- Upper eyelid of a robot's left eye. It blinks, and carries the edge of the soft face skin.
- Datum: eye centre; x outward, -y forward, z up; mm. It turns about x, 37° down and 13° up from rest, at up to 740°/s. At rest its edge is 17° above the line of sight.
- Eyeball radius 12.5; the skin's hollow in front has radius 14.6, with a relief at the outer corner.
- Nose side: a brass bush, 5 outside and 4 long, on the axle from x = -19 to -15. A clip 6 across, from x = -14.9 to -14.3, keeps it there.
- Outer corner: a 2 mm pin. The lower lid's ear ends at x = 14.3, and a fixed plate begins at x = 15.7.
- Drive: servo shaft 56 behind and 30 above, horn 14, link 50 long running against a face at x = 2.9; link screw with a 2 x 4 thread. 26 N at stall.
- Skin edge: bonded to a bow of 0.5 mm spring wire that must snap on and pull off.
- 100 a year; the lid shows when the eye is shut.

Between eyeball and skin there are 2.1 mm. I make the lid a 1.2 mm shell that starts 0.8 mm off the ball, so small errors in the pivots don't make it scrape.

The link pulls near the middle. A shell this thin, hung from the nose side alone, would twist, so it is carried at both ends. A hub 8 mm across, reamed to 4.95 mm, grips the brass bush. At the outer corner a 1 mm ear with a 2.03 mm hole turns on the pin, with 0.2 mm of air on either side.

The tab for the link stands up at the back of the lid, 19 mm from the axis. With a 14 mm horn that favours force a little, and still leaves speed for a blink. It is 4.2 mm thick for the screw.

The skin decides where the tab may start. A tab with its front corner at 86° above the line of sight and radius 17 swings down to 49° when the eye shuts, and digs 2.4 mm into the skin. So nothing stands out of the shell in front of 105°, measured at rest; that comes down to 68°, behind the skin. The shell runs back to 120° to carry the tab, and a foot 8.4 mm wide, out to radius 15.5, spreads the link's pull over it.

At rest the shell's back edge hangs 1 mm lower than the top of the eyeball. The lid is therefore turned shut while the eye goes in from behind.

The wire lies in a groove 7° in from the edge, with its ends in two holes. PA12 is printed, reamed, then sanded and painted in the skin's colour.

CAD program (FreeCAD, mm):

```python
"""Left upper lid."""

import math
import FreeCAD as App
import Part
from FreeCAD import Vector

EYE_X = 31
EYE_R = 12.5
LID_GAP, LID_T = 0.8, 1.2
LID_IN, LID_OUT = EYE_R + LID_GAP, EYE_R + LID_GAP + LID_T
RUNNING = 0.03
CLIP_D = 6
EYE_BUSH_D = 5
PILOT_2 = 1.6
ARM_TOP = 9.3
BOSS_D = 5.4
BOSS_L = 4.2
PLAY = 0.2
SEAT_X = 15.6
UP = (0, 0, 1)
SERVO_SEATS = {"upper lid": (SEAT_X + 9, -16, 284, UP)}
UPPER_LID = (17, 120)  # degrees above the line of sight
TAB_FRONT = 105  # nothing stands out of the shell in front of this angle: the shut lid would push it into the skin
LID_TAB = 19
UPPER_TAB = 122
UPPER_HUB = (12, 16)
LID_HUB_D = 8
BUSH_PROUD = 0.2
LID_ROOT_R = 7.5
LID_ROOT_END = 87  # the root ends here, so that the clip goes on from behind
LID_TURN = App.Rotation(Vector(1, 0, 0), -70) * App.Rotation(Vector(0, 0, 1), 90)  # keeps the poles and the seam of the spheres out of the shell
BUSH_SEAT = EYE_BUSH_D - 0.05  # reamed: a press fit for brass in nylon
LID_PIN_D = 2
LID_EAR_D = 4.8
LID_EAR_T = 1
LID_CONE = (12.2, 7.7, 3.4)
LID_EAR_BORE = LID_PIN_D + RUNNING
UPPER_EAR = LID_IN + LID_EAR_T + PLAY
BAIL_SPAN, BAIL_BEND, BAIL_IN, BAIL_SEAT = 80, 0.6, 7, 0.7  # the span, and the way in from the lid's edge, in degrees


def rod(a, b, d):
    """A round bar, boss or hole from a to b."""
    a, b = Vector(a), Vector(b)
    return Part.makeCylinder(d / 2, (b - a).Length, a, b - a)


def ball(radius):
    sphere = Part.makeSphere(radius)
    sphere.Placement = App.Placement(Vector(0, 0, 0), LID_TURN)
    return sphere


def slanted(angle, radius):
    """From the eye's middle: so many degrees above the line of sight, as (y, z)."""
    return -radius * math.cos(math.radians(angle)), radius * math.sin(math.radians(angle))


def sector(x0, x1, inner, outer, a, b):
    """Part of a ring about the eyes' axis, between two angles above the line of sight."""
    middle = (a + b) / 2
    a_out, mid_out, b_out = (Vector(x0, *slanted(angle, outer)) for angle in (a, middle, b))
    edges = [Part.Arc(a_out, mid_out, b_out).toShape()]
    if inner:
        a_in, mid_in, b_in = (Vector(x0, *slanted(angle, inner)) for angle in (a, middle, b))
        edges += [Part.makeLine(b_out, b_in), Part.Arc(b_in, mid_in, a_in).toShape(), Part.makeLine(a_in, a_out)]
    else:
        centre = Vector(x0, 0, 0)
        edges += [Part.makeLine(b_out, centre), Part.makeLine(centre, a_out)]
    return Part.Face(Part.Wire(edges)).extrude(Vector(x1 - x0, 0, 0))


def bail_place(angles):
    """From the eye's middle: x runs along the lid's axis, and y to the middle of the bail."""
    return App.Placement(Vector(0, 0, 0), App.Rotation(Vector(1, 0, 0), 180 - angles[0] - BAIL_IN))


def bail_point(angle, radius):
    """In the bail's plane, so many degrees from its middle."""
    return Vector(radius * math.sin(math.radians(angle)), radius * math.cos(math.radians(angle)), 0)


def bail_line(leg):
    half = BAIL_SPAN / 2
    bend_r = LID_OUT - BAIL_BEND  # where the bends have their centres
    turn = math.degrees(math.asin(BAIL_BEND / bend_r))
    first, last = (
        (bail_point(side * half, LID_OUT - leg),
         bail_point(side * half, bend_r * math.cos(math.radians(turn))),
         bail_point(side * (half - turn), bend_r) + bail_point(side * (half + 45 - turn / 2), BAIL_BEND),
         bail_point(side * (half - turn), LID_OUT))
        for side in (1, -1))
    return Part.Wire([
        Part.makeLine(first[0], first[1]),
        Part.Arc(first[1], first[2], first[3]).toShape(),
        Part.Arc(first[3], Vector(0, LID_OUT, 0), last[3]).toShape(),
        Part.Arc(last[3], last[2], last[1]).toShape(),
        Part.makeLine(last[1], last[0]),
    ])


def make_lid_bail(d, leg):
    """The skin's lid margin is bonded to this wire, which lies in a groove of the lid and springs into two holes."""
    start, way = bail_point(BAIL_SPAN / 2, LID_OUT - leg), bail_point(BAIL_SPAN / 2, 1)
    up = Vector(0, 0, 1)
    profile = Part.Wire([Part.makeCircle(d / 2)])
    profile.Placement = App.Placement(start, App.Rotation(up, way.cross(up), way, "ZXY"))
    return bail_line(leg).makePipeShell([profile], True, False)


def lid_shell(angles):
    foot, wide, narrow = LID_CONE
    cone = Part.makeCone(wide, narrow, UPPER_EAR + LID_EAR_T - foot, Vector(foot, 0, 0), Vector(1, 0, 0))
    shell = ball(LID_OUT).fuse(cone).removeSplitter()
    shell = shell.common(sector(-20, 20, 0, 20, *angles))
    groove = make_lid_bail(BAIL_SEAT, 2 * LID_T).transformed(bail_place(angles).toMatrix())
    return shell.cut(groove).removeSplitter()


def lid_ear(x):
    return rod((x, 0, 0), (x + LID_EAR_T, 0, 0), LID_EAR_D)


near, far = UPPER_HUB[0] + BUSH_PROUD - EYE_X, UPPER_HUB[1] - BUSH_PROUD - EYE_X
face = SERVO_SEATS["upper lid"][0] + ARM_TOP - EYE_X
tip = slanted(UPPER_TAB, LID_TAB)

lid = lid_shell(UPPER_LID).multiFuse([
    lid_ear(UPPER_EAR),
    rod((near, 0, 0), (far, 0, 0), LID_HUB_D),
    sector(near, 2 - EYE_R, 0, LID_ROOT_R, UPPER_LID[0] + 1, LID_ROOT_END),
    sector(face - 2 * BOSS_L, face, LID_IN - 2, LID_OUT + 1, TAB_FRONT, UPPER_LID[1] - 1),  # the tab's foot
]).removeSplitter()
lid = lid.cut(rod((0, 0, 0), (UPPER_EAR, 0, 0), LID_EAR_D + 0.6))

corners = [Vector(face, *slanted(angle, radius)) for angle, radius in (
    (TAB_FRONT + 1, LID_OUT), (UPPER_LID[1] - 2, LID_OUT), (UPPER_TAB + 8, LID_TAB), (UPPER_TAB - 8, LID_TAB))]
tab = Part.Face(Part.makePolygon(corners + corners[:1])).extrude(Vector(-BOSS_L, 0, 0))
tab = tab.fuse(rod((face, *tip), (face - BOSS_L, *tip), BOSS_D))
tab = tab.cut(rod((face + 1, *tip), (face - BOSS_L - 1, *tip), PILOT_2))
lid = lid.fuse(tab).removeSplitter()

lid = lid.cut(ball(LID_IN))
for bore in (rod((near, 0, 0), (0, 0, 0), BUSH_SEAT), rod((far, 0, 0), (0, 0, 0), CLIP_D + 0.6), rod((0, 0, 0), (20, 0, 0), LID_EAR_BORE)):
    lid = lid.cut(bore)

result = lid.removeSplitter()
Part.show(result)
```
